Please design the left outer wall of an upright lab fridge. Up to 1702 mm high, foam 75 thick is poured against its inside and bonds to it. Datum: the lower front outer corner.

The wall runs 784 mm back and 1984 mm up. Its front edge must also hold the door gasket: a magnet strip 10 wide runs up it, centred 28.5 in from the side. A plastic strip starts 40.2 in and has a tongue 10 wide that goes behind your edge. The base tray laps inside at the bottom; the back panel and top cover need something to lap on.

The door hangs at the right but can be rehung at the left. For that, M6 hinge screws pass through the front face at 11 in, 10 up, and at 20 in, 1713 and 1779 up. An earth stud sits there at 20 in, 1840 up. One M4 cover screw comes down from above, 10 in and 515.5 back. The room is a lab, wiped with ethanol. 2,000 a year.

The front edge decides this panel. The magnet covers 23.5 to 33.5 in from the side, so a flange 40 deep puts it wholly on steel, with 6.5 to spare, and still lies over the plastic tongue. That calls for magnetic steel: DC01, 0.8 thick, from prepainted coil, so the outside needs no painting after bending.

It is laser cut and folded with an inside radius of 0.8. Top and rear get 20 flanges for the cover and the back. The bottom stays plain, because the base tray brings its own upstand. The flanges stop short of each other at the corners, so the bends don't collide.

The hinge screws get 6.6 clearance holes, since 0.8 sheet can't hold an M6 thread; tapped steel behind takes the load. The cover screw gets a 5.6 hole for an M4 rivet bush, and the earth stud a 4.8 hole. Foam backs the flat face up to 1702 and the flanges frame the rest, so it needs no ribs.

The part in OpenSCAD (millimetres):

```openscad
// Left side, drawn about the middle of its outer face: x to the front, y up, z outward.
// The brief's datum, the lower front outer corner, is here at (392, -992.1, 0).
// Holes are placed in the cabinet's axes: x to the right and y to the back from the middle
// of its 697 x 867 plan, z up from the floor. There the datum is at (-348.5, -350.5, 150).

$fn = 96;

W = 697;
D = 867;
H = 2135;
X = W / 2;
FRONT = -D / 2;
BACK = D / 2;
FACE = FRONT + 83;  // the cabinet's front, on which the gasket seals
Z_BASE = 150;
T = 0.8;
FLANGE = 40;
LAP = 20;
CLEAR = 4.8;
NUT_HOLE = 5.6;
NUT_PITCH = 66;
SCREW_HOLE = 6.6;
HINGE_X = X - FLANGE / 2;
HINGE_PLATE_X = X - 46.5;
MID_Y = (FACE + BACK) / 2;
MID_Z = (Z_BASE + H - T) / 2;

// Section of a bend and its flange; the sheet's flat part ends at x = edge.
module fold(edge, depth, t, r) {
    steps = $fn / 4;
    polygon(concat(
        [[edge - 1, -t], [edge - 1, 0]],
        [for (i = [0:steps]) let (a = 90 - 90 * i / steps)
            [edge + (r + t) * cos(a), -r - t + (r + t) * sin(a)]],
        [[edge + r + t, -depth], [edge + r, -depth]],
        [for (i = [0:steps]) let (a = 90 * i / steps)
            [edge + r * cos(a), -r - t + r * sin(a)]]
    ));
}

// A folded panel by its outside sizes, with the depths of its flanges.
module panel(w, h, t, right = 0, top = 0, left = 0, bottom = 0) {
    flanges = [right, top, left, bottom];
    r = t;
    edge = [for (k = [0:3]) [w, h][k % 2] / 2 - (flanges[k] > 0 ? r + t : 0)];

    translate([-edge[2], -edge[3], -t])
        cube([edge[0] + edge[2], edge[1] + edge[3], t]);

    for (k = [0:3])
        if (flanges[k] > 0) {
            // corner reliefs
            before = (k + 3) % 4;
            after = (k + 1) % 4;
            a = edge[before] - (flanges[before] > 0 ? t : 0);
            b = edge[after] - (flanges[after] > 0 ? t : 0);
            rotate([0, 0, 90 * k])
                translate([0, b, 0])
                    rotate([90, 0, 0])
                        linear_extrude(a + b)
                            fold(edge[k], flanges[k], t, r);
        }
}

// Hole through the front flange, at x and z in the cabinet.
module pierce_front(x, z, d) {
    translate([MID_Y - FACE - T / 2, z - MID_Z, -X - x])
        rotate([0, 90, 0])
            cylinder(d = d, h = 4, center = true);
}

// Hole through the top flange, at x and y in the cabinet.
module pierce_top(x, y, d) {
    translate([MID_Y - y, H - T / 2 - MID_Z, -X - x])
        rotate([90, 0, 0])
            cylinder(d = d, h = 10, center = true);
}

difference() {
    panel(BACK - FACE, H - T - Z_BASE, T, right = FLANGE, top = LAP, left = LAP);

    // top cover's screw
    pierce_top(10 - X, 165, NUT_HOLE);

    // earth
    pierce_front(FLANGE / 2 - X, 1990, CLEAR);

    // spare hinge screws, lower and upper
    pierce_front(-(HINGE_PLATE_X + 2.5) - NUT_PITCH / 2, 160, SCREW_HOLE);
    for (z = [-NUT_PITCH / 2, NUT_PITCH / 2])
        pierce_front(-HINGE_X, 1896 + z, SCREW_HOLE);
}
```
